A spool that carries the upper run of a rubber track needs a fixed axle, held at its inboard end only. Count from the spool's middle, inboard negative.

Two bearings, 25 bore and 15 wide, sit in the spool from 65 to 80 on each side. A lip seal for a 35 shaft lies between -82 and -89. The post's face is at -98. The post is 10 thick and has a slot open at the top, 21.5 wide, with its floor rounded to 26.5 in diameter. An M20 locking nut and a 3 mm washer go behind it, where only one spanner fits. A cover closes the outboard end at 87.

Track weight and tension put about 1 kN on the spool; allow 3 kN for jolts. Wet and muddy. Yearly need: 1,200.

Held at one end, the axle bends most at the post. There 3 kN x 98 = 294 N m gives about 175 MPa on the neck of 26 with its flats. Where the 25 seat meets the seal land, at -80, 240 N m gives 156 MPa. C45 bar carries both without heat treatment.

The land of 35 is also the shoulder for the inboard bearing, and its other end seats on the post. At the far end a circlip groove at 80.3 holds the second bearing. The seat is 24.99, a sliding fit, since the axle stands still and the bearings should come off by hand.

Behind the shoulder is a neck of 26 with two flats, 21 apart. They drop into the slot and stop the axle from turning while the nut is tightened. The neck is 9 long, 1 less than the post, so the washer clamps the plate. The axle is turned, the flats are milled, and seat and seal land are ground. Strong enough as it is, untreated C45 is too soft under the seal: it has about 200 HB, where a lip in mud needs 55 HRC, and would wear a groove. So the land is induction-hardened to 55 HRC from -82 to -90, under both of the seal's lips, before it is ground. The hard layer is 1 to 2 deep, so grinding doesn't go through it.

The part in OpenSCAD (millimetres):

```openscad
// Top roller axle.

$fn = 96;

LEAD_IN = 1;
POST_T = 10;
SEAL_LEAD = [2, 0.7];
NUT_D = 20;
NUT_PITCH = 2.5;
WASHER_T = 3;
TOP_BEARING = [25, 52, 15];  // 6205
TOP_SEAL = [35, 52, 7];  // its land is induction-hardened to 55 HRC from -82 to -90, 1 to 2 deep, then ground
TOP_SEAT_Z = 65;
TOP_POST_Z = 98;
// the flats lie in the post's slot, and hold the axle while its nut is turned
TOP_NECK_D = 26;
TOP_NECK_L = 9;
TOP_FLATS = 21;
TOP_SLIP = 0.01;
TOP_PLAY = 0.3;
// DIN 471 25 x 1.2
TOP_GROOVE = 23.9;
TOP_SLOT = 1.3;
TOP_AXLE_END = 85;
SIDES = [-1, 1];
eps = 0.01;

TOP_RING_Z = TOP_SEAT_Z + TOP_BEARING[2];
TOP_CLIP_Z = TOP_RING_Z + TOP_PLAY;
TOP_AXLE_D = TOP_BEARING[0] - TOP_SLIP;
TOP_AXLE_START = -TOP_POST_Z - POST_T - WASHER_T - 26;
TOP_NECK_Z = -TOP_POST_Z - TOP_NECK_L;
THREAD_CHAMFER = 0.8 * NUT_PITCH;

// Half section: radius, height.
TOP_AXLE = [
    [0, TOP_AXLE_START],
    // chamfer, thread and run-out
    [NUT_D / 2 - THREAD_CHAMFER, TOP_AXLE_START],
    [NUT_D / 2, TOP_AXLE_START + THREAD_CHAMFER],
    [NUT_D / 2, TOP_NECK_Z],
    // neck
    [TOP_NECK_D / 2 - LEAD_IN, TOP_NECK_Z],
    [TOP_NECK_D / 2, TOP_NECK_Z + LEAD_IN],
    [TOP_NECK_D / 2, -TOP_POST_Z],
    // land, with the tapered end which leads it into a lip seal
    [TOP_SEAL[0] / 2, -TOP_POST_Z],
    [TOP_SEAL[0] / 2, -TOP_RING_Z - SEAL_LEAD[0]],
    [TOP_SEAL[0] / 2 - SEAL_LEAD[1], -TOP_RING_Z],
    // bearing seats
    [TOP_AXLE_D / 2, -TOP_RING_Z],
    [TOP_AXLE_D / 2, TOP_CLIP_Z],
    // circlip groove
    [TOP_GROOVE / 2, TOP_CLIP_Z],
    [TOP_GROOVE / 2, TOP_CLIP_Z + TOP_SLOT],
    [TOP_AXLE_D / 2, TOP_CLIP_Z + TOP_SLOT],
    // chamfered end
    [TOP_AXLE_D / 2, TOP_AXLE_END - LEAD_IN],
    [TOP_AXLE_D / 2 - LEAD_IN, TOP_AXLE_END],
    [0, TOP_AXLE_END]
];

module axle() {
    difference() {
        rotate_extrude() polygon(TOP_AXLE);
        for (side = SIDES)
            translate([side * TOP_FLATS, 0, -TOP_POST_Z - (TOP_NECK_L + eps) / 2])
                cube([TOP_FLATS, TOP_NECK_D, TOP_NECK_L + eps], center = true);
    }
}

axle();
```
